Between an actuator's bearing housing and its cylinder barrel comes a piece that also holds the lower end buffer. Measured up from its seat, a 2 mm shim on the housing, which is 110 mm across there, the housing's M95 x 2 male end reaches in by 32 mm, and screw heads behind it by 48.6 mm. The barrel's like end enters from 178 mm down to 146 mm and seats on a 2 mm shim. A turning screw, 38 mm thick, runs through the middle. The buffer is a ring of 72 x 42 mm, 130 mm long; its top must stand at 194 mm, and it swells to 90 mm when a runaway actuator hits it with 73 kN. Air below the piston has to get in and out, and a 3 mm sensor lead passes along the outside, 13 mm off the middle. 120 a year, indoors.

The buffer's place fixes the inside. Its foot must lie at 194 - 130 = 64 mm, and the screw heads end at 48.6, so a web fits from 50 to 64 mm. Its 42 mm bore lets the screw through. At 73 kN the 14 mm web bends as a 16 mm cantilever with about 130 MPa.

I turn the sleeve from thick steel tube, 110 mm outside to run flush with the housing, with M95 x 2 threads at both ends. The buffer's foot is gripped in a 71 mm seat, 6 mm deep. Above it a recess of 90 mm, from 74 to 136 mm, lets the buffer swell and leaves 10 mm of wall, or 6 at the lead's groove.

Two M12 ports open into that recess for breathers. M6 lock screws secure both threaded joints, and an 8 mm hole takes a pin spanner. The lead lies in a milled groove, 6 mm wide. The outside is powder coated.

The part in CadQuery (millimetres):

```python
"""Lower sleeve."""

import math

import cadquery as cq

LEAD_IN = 0.8
LEAD_AT = (-13, -84)
BARREL_D, BORE_D, SLEEVE_D, SLEEVE_L = 95, 80, 110, 178
TUBE_PILOT = 90
SOCKET_L = 32
TUBE_THREAD_L = 22
TUBE_RELIEF = 4
SHIM_T = 2
SOCKET_MOUTH, SOCKET_FLOOR = 2, SOCKET_L + SHIM_T
SOCKET = [(BARREL_D + 1, 0, 0.5), (BARREL_D + 1, SOCKET_MOUTH), (BARREL_D, SOCKET_MOUTH), (BARREL_D, TUBE_THREAD_L), (BARREL_D + 1, TUBE_THREAD_L),
          (BARREL_D + 1, TUBE_THREAD_L + TUBE_RELIEF), (TUBE_PILOT, TUBE_THREAD_L + TUBE_RELIEF, 0.5)]
LOW_BUFFER = (72, 42, 130)
BUFFER_GRIP, BUFFER_SQUEEZE = 6, 1  # the buffer's seat is so deep and so much narrower than the buffer
LOW_BULGE = (90, 74, 136)  # the recess that gives the buffer room to bulge: diameter, from, to
WEB_Z, WEB_T, WEB_BORE = 50, 14, 42
LOW_SEAT_D = LOW_BUFFER[0] - BUFFER_SQUEEZE
LOW_RECESS = [(BORE_D, LOW_BULGE[1]), (LOW_BULGE[0], LOW_BULGE[1]), (LOW_BULGE[0], LOW_BULGE[2]), (BORE_D, LOW_BULGE[2])]
SLEEVE_OUT = [(SLEEVE_D, 0, 1), (SLEEVE_D, SLEEVE_L, 2)]
SLEEVE_IN = [*SOCKET, (TUBE_PILOT, WEB_Z), (WEB_BORE, WEB_Z), (WEB_BORE, WEB_Z + WEB_T), (LOW_SEAT_D, WEB_Z + WEB_T), (LOW_SEAT_D, WEB_Z + WEB_T + BUFFER_GRIP, LEAD_IN),
             (BORE_D, WEB_Z + WEB_T + BUFFER_GRIP), *LOW_RECESS, (BORE_D, SLEEVE_L - SOCKET_FLOOR, LEAD_IN), (TUBE_PILOT, SLEEVE_L - SOCKET_FLOOR), *[(d, SLEEVE_L - z, *c) for d, z, *c in SOCKET[::-1]]]
SPOT_DEEP = 2
SLEEVE_PORTS, PORT_THREAD, PORT_SEAT_D = [(90, 110), (270, 110)], 12, 18  # the room below the piston breathes here
SLEEVE_LOCKS, CONE_LOCK = [(90, 149), (270, 149)], [(270, 29)]
SLEEVE_SPANNER = [(270, 64)]
SPANNER_HOLE = (8, 6)
GROOVE_W = 6
SLEEVE_GROOVE_FLOOR = 50


def contour(outside, inside):
    """The closed half section of a turned piece, as (radius, z). Both lists hold (diameter, z) from the low end up; a third number chamfers that corner."""
    corners = [(cq.Vector(d / 2, z), c[0] if c else 0) for d, z, *c in outside + inside[::-1]]
    points = []
    for k, (here, size) in enumerate(corners):
        beside = (corners[k - 1][0], corners[(k + 1) % len(corners)][0])
        points += [here + (other - here).normalized() * size for other in beside] if size else [here]
    return [(p.x, p.y) for p in points]


def radial(angle, z, radius):
    """A workplane on a round piece, with its normal pointing outward and y along the piece."""
    c, s = math.cos(math.radians(angle)), math.sin(math.radians(angle))
    return cq.Workplane(cq.Plane(origin=(radius * c, radius * s, z), xDir=(-s, c, 0), normal=(c, s, 0)))


sleeve = cq.Workplane("XZ").polyline(contour(SLEEVE_OUT, SLEEVE_IN)).close().revolve(360, (0, 0), (0, 1))

for angle, z in SLEEVE_PORTS:
    sleeve = sleeve.copyWorkplane(radial(angle, z, SLEEVE_D / 2)).cboreHole(PORT_THREAD, PORT_SEAT_D, SPOT_DEEP, 18)
for angle, z in SLEEVE_LOCKS + CONE_LOCK:
    sleeve = sleeve.copyWorkplane(radial(angle, z, SLEEVE_D / 2)).hole(6, 12)
for angle, z in SLEEVE_SPANNER:
    sleeve = sleeve.copyWorkplane(radial(angle, z, SLEEVE_D / 2)).hole(*SPANNER_HOLE)

# Along the -y side
lead_groove = (
    cq.Workplane("XY")
    .box(GROOVE_W, SLEEVE_D / 2, SLEEVE_L, centered=(True, False, False))
    .translate((LEAD_AT[0], -SLEEVE_GROOVE_FLOOR - SLEEVE_D / 2, 0))
)

result = sleeve.cut(lead_groove)
```
